Background: each upright of a gantry robot is a 200 mm square steel tube, welded to a 550 x 550 x 20 mm base plate. The plate alone is too limber between tube and anchors. One stiffening piece goes in the middle of each tube face; 480 are needed a year.

Measured outward from the tube's face and up from the plate:
- The plate's edge is at 175 mm.
- An M20 anchor stands at 135 mm, straight in front of the piece. It is tightened with a socket of 41 mm outside diameter.
- A fillet weld of up to 8 mm leg runs round the tube's foot, and must pass unbroken.
- The upright brings 2.0 kN m to the plate in either direction, from loads up to 1,825 mm high. The opposite anchor rows are 470 mm apart.
- Coolant lies on the floor; people clean around the foot by hand.

An anchor row pulls with 2.0 kN m / 0.47 m = 4.3 kN, 135 mm from the tube. The bare 20 mm plate would bend 0.045 mm there, which grows to 0.35 mm at 1,825 mm height. An upright web takes that bending instead.

I cut it from 15 mm S235 by laser, tumble the edges for the cleaners' hands, and weld it to tube and plate.

- It reaches 110 mm out. The socket's edge comes to 114.5 mm, so it still turns.
- It is 225 mm high. Less the clipped corner, 213 mm carries the root moment at about 5 MPa.
- The inner corner is cut off by 12 mm, so the tube's weld runs through.
- The outer edge stands 85 mm tall and the top is 45 mm wide, which leaves no thin points to burn away in welding.

CAD program (build123d, mm):

```python
"""Foot gusset."""

from build123d import *

GUSSET_T, WELD_CLIP = 15, 12
GUSSET = dict(wide=110, high=225, toe=85, top=45)


def gusset_outline(wide, high, toe, top):
    return [(WELD_CLIP, 0), (wide, 0), (wide, toe), (top, high), (0, high), (0, WELD_CLIP)]


sizes = GUSSET

with BuildPart() as plate:
    with BuildSketch():
        Polygon(*gusset_outline(**sizes), align=None)
    extrude(amount=GUSSET_T)

result = plate.part
```
